The wrist of a robot arm ends in a tool flange, and just behind it a blue ring of light must be visible all the way round. The ring is the part to design.

Along the wrist's axis, with the barrel's front rim as z = 0 and z toward the tool:

- The barrel is 65 mm across outside. Its mouth is bored to 59 mm.
- A ring-shaped light board lies in that bore, its lit face at z = -5 mm.
- The tool flange's back face is at z = 2.9 mm. A 55 mm boss on it reaches back through the middle.
- The flange hangs on a force sensor. Anything that touches it from the barrel's side spoils the reading.
- Hirers bump the wrist against fixtures.

300 are needed each year. The ring stays in for the arm's life.

The force sensor sets the rule: the ring belongs to the barrel and never meets the flange. Its front ends at 2.6 mm, which leaves 0.3 mm of air, and its 56 mm bore leaves 0.5 mm round the boss.

A spigot of 58.9 mm goes 5 mm into the barrel until it meets the light board. The 0.05 mm all round is for adhesive. Light enters at the spigot and comes out at the band in front of the rim, which is 2.6 mm wide and goes all the way round. The band is 64.6 mm across, so it sits 0.2 mm under the barrel's skin, and a flat fixture pressed against the barrel rests on metal and not on the ring.

I turn it from cast acrylic tube, coloured blue. Cast acrylic cuts cleanly without melting, tube saves boring out the middle, and 300 a year don't justify a mould.

The part in CadQuery (millimetres):

```python
"""Light ring. z runs toward the tool; the barrel's front rim, z = 0 in the brief, is at z = 75 here."""

import cadquery as cq

SEAM_D = {1: 79, 2: 73, 3: 67, 4: 73, 5: 63, 6: 60, 7: 65}
BOND = 0.05  # for adhesive, all round the spigot: twice this on the diameter
LEAD_IN = 0.3
BOARD_THICK = 1.6
BARREL_LENGTH = 75
HALO_WIDTH = 2.6
HALO_SEAT_D = 59
HALO_BORE = 56
HALO_BOARD_BACK = 68.4

back, spigot = HALO_BOARD_BACK + BOARD_THICK, HALO_SEAT_D - 2 * BOND

result = (
    cq.Workplane("XY")
    .workplane(offset=back)
    .circle(spigot / 2)
    .extrude(BARREL_LENGTH - back)
    .faces("<Z")
    .edges()
    .chamfer(LEAD_IN)
    .faces(">Z")
    .workplane()
    .circle((SEAM_D[7] - 0.4) / 2)
    .extrude(HALO_WIDTH)
    .faces(">Z")
    .workplane()
    .hole(HALO_BORE)
)
```
